This pinion takes the drive from a small brushed motor to the first wheel of a servo's gear train. Heights are from the motor's face, in mm.

- Motor shaft Ø1.5, ending at 3.1; a bush round it stands 0.6 high.
- First wheel: axis 5.9 away, 50 teeth, module 0.2, 20°, shifted -0.5, tip Ø10.2, at 6.7 to 7.8. The ratio is 50:9.
- Motor and pinion are pushed up together through a Ø3.1 hole in the case.
- A Ø5.1 gear turns 4.14 from the axis, from 2.6 up. Another gear passes overhead at 8.4.
- 2.9 N·mm at stall, both ways; about 21,500 rpm.
- It must not slip or work loose.
- 120,000 are needed each year.

Nine teeth of module 0.2, shifted +0.5, have a root circle of 1.5 mm: exactly the shaft's size. A bore through them would leave no metal, so the teeth are solid and sit above the shaft's end on a shank.

The shank is 2.6 mm across, which passes the 3.1 mm hole and clears the neighbouring gear by 0.29 mm. It starts 0.2 mm above the bush and covers 2.3 mm of the shaft; less the countersink and the shaft's chamfer, it grips over about 2 mm. The bore is 1.48 mm H7, so a 1.5 mm shaft is 0.01 to 0.02 mm tight. A drilled hole beyond it gives the sizing broach room.

Between shank and teeth is a 1.4 mm neck where the form broach runs out. It is the thinnest section, but the 3.4 N tooth force, 1.8 mm away, bends it with only about 22 MPa. Brass is strong enough and turns quickly. The teeth are 1.5 mm long and overlap the wheel on both sides.

The part in CadQuery (millimetres):

```python
"""Motor pinion. Z counts from the underside of the servo's case; the motor's face is at 14.8."""

from math import acos, cos, pi, radians, sin, tan
import cadquery as cq

BASE_Z = 2
LEAD_IN, RELIEF = 0.3, 0.2


class Teeth:
    def __init__(self, count, module, shift, tip_d):
        self.count = count
        self.module = module
        self.shift = shift
        self.tip_d = tip_d

    @property
    def root_d(self):
        return self.module * (self.count - 2.5 + 2 * self.shift)


PRESSURE_ANGLE, BACKLASH = 20, 0.015  # the backlash comes off each tooth's thickness
MOTOR_PINION = Teeth(9, 0.2, 0.5, 2.35)
BREAK = 0.1
MOTOR_PINION_Z = (21.2, 22.7)
BOARD_T = 0.8
BOARD_TOP_Z = BASE_Z + BOARD_T
MOTOR_L = 12
MOTOR_BUSH_H = 0.6
MOTOR_SHAFT_D = 1.5
MOTOR_PRESS = 0.02
MOTOR_FACE_Z = BOARD_TOP_Z + MOTOR_L
MOTOR_PILOT_Z = MOTOR_FACE_Z + MOTOR_BUSH_H + RELIEF
SHANK_D, SHANK_Z, SHANK_NECK_D = 2.6, (MOTOR_PILOT_Z, 20.3), 1.4
SHANK_BORE_L, SHANK_DRILL_D, SHANK_DRILL_L = 2.3, 1.4, 3.3


def level(z):
    return cq.Workplane("XY", origin=(0, 0, z))


def polar(r, angle):
    return r * cos(angle), r * sin(angle)


def half_tooth(teeth, r):
    """Half the angle, in radians, that an involute tooth spans at radius r."""
    pressure = radians(PRESSURE_ANGLE)
    pitch_d = teeth.module * teeth.count
    thickness = teeth.module * (pi / 2 + 2 * teeth.shift * tan(pressure)) - BACKLASH
    roll = acos(min(pitch_d / 2 * cos(pressure) / r, 1))
    return thickness / pitch_d + (tan(pressure) - pressure) - (tan(roll) - roll)


def toothed(plane, teeth, tip_d):
    """Draws the outline of a spur gear with a tooth on +X."""
    tip, root = tip_d / 2, teeth.root_d / 2
    base = teeth.module * teeth.count / 2 * cos(radians(PRESSURE_ANGLE))
    foot = base if base > root + 0.03 else root
    radii, step = (foot, (foot + tip) / 2, tip), 2 * pi / teeth.count
    outline = plane.moveTo(*polar(root, -half_tooth(teeth, foot)))
    for turn in (k * step for k in range(teeth.count)):
        up, down = ([polar(r, turn + side * half_tooth(teeth, r)) for r in radii] for side in (-1, 1))
        end, following = (polar(root, a) for a in (turn + half_tooth(teeth, foot), turn + step - half_tooth(teeth, foot)))
        if foot > root:
            outline = outline.lineTo(*up[0])
        outline = (
            outline.threePointArc(up[1], up[2])
            .threePointArc(polar(tip, turn), down[2])
            .threePointArc(down[1], down[0])
        )
        if foot > root:
            outline = outline.lineTo(*end)
        outline = outline.threePointArc(polar(root, turn + step / 2), following)
    return outline.close()


def turned(points):
    """Half a section through (diameter, level) points, revolved about Z."""
    return (
        cq.Workplane("XZ")
        .polyline([(d / 2, z) for d, z in points])
        .close()
        .revolve(360, (0, 0, 0), (0, 1, 0))
    )


def tooth_gaps(teeth, z0, z1):
    """The ring of tooth gaps that is cut from a gear's blank."""
    return toothed(level(z0).circle(teeth.tip_d / 2 + 0.5), teeth, teeth.tip_d + 0.02).extrude(z1 - z0)


def drilled(d, mouth_z, depth):
    """A hole drilled upward, with its point."""
    point = d / 2 / tan(radians(59))
    return turned([(0, mouth_z), (d, mouth_z), (d, mouth_z + depth), (0, mouth_z + depth + point)])


def spotted(d, mouth_z):
    """A 90 degree countersink that runs up from its mouth."""
    return turned([(0, mouth_z), (d, mouth_z), (0, mouth_z + d / 2)])


def rim(d, z0, z1):
    """A turned diameter with both edges broken."""
    return [(d - 2 * BREAK, z0), (d, z0 + BREAK), (d, z1 - BREAK), (d - 2 * BREAK, z1)]


MOTOR_PINION_BLANK = [*rim(SHANK_D, *SHANK_Z)[:2], (SHANK_D, SHANK_Z[1]), (SHANK_NECK_D, SHANK_Z[1]), (SHANK_NECK_D, MOTOR_PINION_Z[0]),
                      (MOTOR_PINION.tip_d, MOTOR_PINION_Z[0]), *rim(MOTOR_PINION.tip_d, *MOTOR_PINION_Z)[2:]]

low, high = MOTOR_PINION_Z
result = (
    turned([(0, SHANK_Z[0]), *MOTOR_PINION_BLANK, (0, high)])
    .cut(tooth_gaps(MOTOR_PINION, low, high))
    .cut(drilled(SHANK_DRILL_D, SHANK_Z[0], SHANK_DRILL_L))
    .cut(spotted(MOTOR_SHAFT_D + LEAD_IN, SHANK_Z[0]))
    .cut(level(SHANK_Z[0]).circle((MOTOR_SHAFT_D - MOTOR_PRESS) / 2).extrude(SHANK_BORE_L))
)
```
